A cord 0.5 mm thick curls a silicone robot leg by pulling on a small anchor buried near the foot, where the thinnest leg is only 5.5 mm across. Design that anchor; 300 are needed a year. From the root's side it receives the end of a spring strip, 2 mm wide and 0.2 mm thick, and the cord's guide coil, 1.25 mm outside with its thin PTFE sleeve and 0.8 mm inside. Their centres lie 1.3 mm apart, the strip above. On the foot's side it holds the cord's 1.6 mm knot against a pull of 50 N. A new cord must thread through from that side. Strip and coil are fixed in it before the silicone is cast round all three.

With 5.5 mm of leg to hide in, the button is a plain cylinder of 3.8 mm, which leaves about 0.85 mm of silicone round it. It is 4.5 mm long: 3 mm of seat for strip and coil, and a 1.5 mm web that the knot pulls against.

The strip's slot has 0.08 mm of play a side and the coil's seat 0.05 mm, for epoxy. Epoxy doesn't hold on plain PTFE, so the last 3 mm of the coil's sleeve must be etched for bonding before the coil is glued in. About 0.45 mm of wall stands between them. A 0.9 mm hole passes the cord but not the knot, which beds in a countersink. The web's shear is 50 N over a ring 1.35 mm across and about 1.4 mm deep, under 9 MPa, so a plastic will do.

Slots this fine suit resin printing, and 300 a year don't pay for a mould. The seats face away from the printer's platform so that they drain.

The part in FreeCAD (millimetres):

```python
"""Anchor button. z runs toward the foot from the floor of the seats, and x is up."""

import FreeCAD as App
import Part
from FreeCAD import Vector

LEAD_IN = 0.3
BACKBONE_T = 0.2
BACKBONE_END_W = 2
BACKBONE_RISE = 0.7
SLOT_PLAY = 0.08
TENDON_BORE = 0.8
COIL_WIRE = 0.2
SLEEVE_T = 0.025
LINER_PLAY = 0.05
ANCHOR_D = 3.8
ANCHOR_L = 4.5
ANCHOR_SEAT = 3
ANCHOR_DROP = 0.6
WEB_BORE = 0.9
LINER_D = TENDON_BORE + 2 * (COIL_WIRE + SLEEVE_T)
LINER_SEAT_D = LINER_D + 2 * LINER_PLAY


def backbone_slot(body, width, depth, mouth):
    """Cuts the slot in which an end of the backbone is set with epoxy, with a lead-in; x of the mouth runs across the strip's thickness."""
    size = (BACKBONE_T + 2 * SLOT_PLAY, width + 2 * SLOT_PLAY)
    x, y = size[0] / 2, size[1] / 2
    profile = Part.makePolygon([
        Vector(-x, -y, -depth),
        Vector(x, -y, -depth),
        Vector(x, -y, -0.2),
        Vector(x + 0.4, -y, 0.2),
        Vector(-x - 0.4, -y, 0.2),
        Vector(-x, -y, -0.2),
        Vector(-x, -y, -depth),
    ])
    slot = Part.Face(profile).extrude(Vector(0, size[1], 0))
    return body.cut(slot.transformed(mouth.toMatrix()))


def countersunk_hole(body, radius, sink_radius, depth, mouth):
    """Cuts a hole with a 90 degree countersink, down along -z of the mouth."""
    down = Vector(0, 0, -1)
    hole = Part.makeCylinder(radius, depth, Vector(0, 0, 0), down)
    sink = Part.makeCone(sink_radius, 0, sink_radius, Vector(0, 0, 0), down)
    return body.cut(hole.fuse(sink).transformed(mouth.toMatrix()))


def anchor_body():
    """The anchor button without its bores."""
    return Part.makeCylinder(ANCHOR_D / 2, ANCHOR_L, Vector(0, 0, -ANCHOR_SEAT))


def pos(x, y, z):
    return App.Placement(Vector(x, y, z), App.Rotation())


mouth = App.Placement(Vector(0, 0, -ANCHOR_SEAT), App.Rotation(Vector(1, 0, 0), 180))
button = anchor_body()
button = backbone_slot(button, BACKBONE_END_W, ANCHOR_SEAT, pos(BACKBONE_RISE, 0, 0) * mouth)
button = countersunk_hole(button, LINER_SEAT_D / 2, LINER_SEAT_D / 2 + 0.15, ANCHOR_SEAT, pos(-ANCHOR_DROP, 0, 0) * mouth)
button = countersunk_hole(button, WEB_BORE / 2, WEB_BORE / 2 + LEAD_IN, ANCHOR_L, pos(-ANCHOR_DROP, 0, ANCHOR_L - ANCHOR_SEAT))  # the knot's seat

result = button.removeSplitter()
Part.show(result)
```
